- 200,000 a year.
- The pin on which the wheel arm of a robot vacuum swings through 22.5 degrees.
- It passes through three plastic bores, measured from the inboard face of the inner eye:
  - inner eye: recess 4.6 across and 1 deep, then bore 3.15 to 7 mm;
  - arm: bore 3.1, from 7.2 to 36.6 mm;
  - outer eye: bore 3.06, from 36.8 to about 44 mm, open at its end.
- It goes in from the inner eye's side and must neither turn in that eye nor creep out. The arm turns on it.
- Load across the pin: 49 N when the wheel stalls in reverse (32 N drive, 17 N spring); an estimated 170 N when the arm hits its stop.
- Indoor air, some damp.

Strength is no issue at 3 mm: 170 N over two sections of 7.1 mm² is 12 MPa of shear. What matters is keeping the pin in place without another part.

The pin is headed from C10C wire in one blow. Its head, 4.4 across and 1 thick, drops into the recess and sets the depth. Under it a 5.5 length has a 3.2 blank, on which a diamond knurl raises crests to 3.4. They bite into the 3.15 bore and lock the pin both endwise and in turning. The knurl ends before the arm's bore begins.

The shank is 42 long with its knurl, so it reaches 6 into the outer eye and stays inside it. A 0.3 chamfer leads the tip through the three bores. Zinc plating keeps off rust.

The model, in CadQuery:

```python
"""Hinge pin. The head's underside is at z = 0."""

import cadquery as cq

LEAD_IN = 0.3
HINGE_D, HINGE_LENGTH, HINGE_HEAD_D, HINGE_HEAD = 3, 42, 4.4, 1
KNURL_D = 3.2
KNURL_LENGTH = 5.5

pin = (
    cq.Workplane("XY")
    .circle(HINGE_D / 2)
    .extrude(HINGE_LENGTH)
    .faces(">Z")
    .edges()
    .chamfer(LEAD_IN)
)
knurl = cq.Workplane("XY").circle(KNURL_D / 2).extrude(KNURL_LENGTH)
head = cq.Workplane("XY").circle(HINGE_HEAD_D / 2).extrude(-HINGE_HEAD)

result = pin.union(knurl).union(head).faces("<Z").edges().fillet(LEAD_IN)
```
